- Drives both jaws of a small air gripper through a cross pin.
- Datum: the plate that closes the cylinder's back.
- Cylinder: 63 mm bore, 25 mm deep. Its floor has a rod seal and a 14 mm reamed guide.
- The pin is a 6 mm hardened dowel, held tight in the rod. Its axis stands 42.5 mm from the datum with the jaws open, and 12 mm further when closed.
- Air at 6 bar enters through the back plate, 24 mm off the axis, and through the wall 1.5 mm from the floor.
- Seal: an O-ring 58 x 3 mm.
- Space ahead ends 62 mm from the datum.
- Full push 1,870 N, about 80 mm/s, dry air.
- 400 a year.

Stroke and air supply shape this part. The piston's body is 13 mm long in a 25 mm cylinder, so it stops itself after 12 mm at both ends. It touches with raised bosses, 28 mm across at the back and 30 mm in front. They leave 2.5 mm gaps, so air from either port can spread over the face from the first moment.

Rod and piston are one piece of C45, turned in one chucking so that the 62.9 mm rim and the rod run true. The groove's 58 mm floor squeezes the O-ring by 0.5 mm. The rod is 0.05 mm under its guide, and nickel-plated for the seal.

The cross hole is reamed 0.03 mm under the dowel, for a press fit. Across it, the rod still carries 1,870 N / 72 mm² = 26 MPa. With the jaws closed, the rod ends 0.5 mm short of the space's limit.

CAD program (FreeCAD, mm):

```python
"""Piston, drawn with the jaws open. Its axis is z, and the plate that closes the cylinder's back is at z = 243."""

import FreeCAD as App
import Part
from FreeCAD import Vector

LEAD = 0.5  # lead-in chamfer
TIGHT = 0.03


def half_section(profile):
    """The face to revolve about z, from (diameter, z) or (diameter, z, -chamfer)."""
    spots, points = [Vector(c[0] / 2, 0, c[1]) for c in profile], []
    for k, (spot, corner) in enumerate(zip(spots, profile)):
        if len(corner) > 2:
            back = (spots[k - 1] - spot).normalize()
            ahead = (spots[(k + 1) % len(spots)] - spot).normalize()
            points += [spot - back * corner[2], spot - ahead * corner[2]]
        else:
            points.append(spot)
    return Part.Face(Part.makePolygon(points + points[:1]))


def turn(profile):
    """Revolves a profile about z."""
    return half_section(profile).revolve(Vector(0, 0, 0), Vector(0, 0, 1), 360)


def tube(outer, inner, z0, z1):
    """A ring about z."""
    at = Vector(0, 0, z0)
    return Part.makeCylinder(outer / 2, z1 - z0, at).cut(Part.makeCylinder(inner / 2, z1 - z0, at))


BODY_BACK = 243
PISTON_BORE = 63
BORE_END = 268
PISTON_ROD = 14
PISTON_STROKE = 12
CAM_PIN = 6
PIN_AT = 285.5
PISTON = [(0, BODY_BACK), (28, BODY_BACK, -LEAD), (28, BODY_BACK + 2.5), (PISTON_BORE - 0.1, BODY_BACK + 2.5, -0.3), (PISTON_BORE - 0.1, BODY_BACK + 10.5, -0.3), (30, BODY_BACK + 10.5), (30, BORE_END - PISTON_STROKE, -LEAD),
          (PISTON_ROD - 0.05, BORE_END - PISTON_STROKE), (PISTON_ROD - 0.05, PIN_AT + 7, -1), (0, PIN_AT + 7)]
PISTON_GROOVE = (PISTON_BORE - 5, BODY_BACK + 4.5, BODY_BACK + 8.5)

floor, z0, z1 = PISTON_GROOVE
groove = tube(floor + 10, floor, z0, z1)
piston_hole = Part.makeCylinder((CAM_PIN - TIGHT) / 2, PISTON_ROD + 1, Vector(0, -PISTON_ROD / 2, PIN_AT), Vector(0, 1, 0))

piston = turn(PISTON).cut(groove).cut(piston_hole)

result = piston
Part.show(result)
```
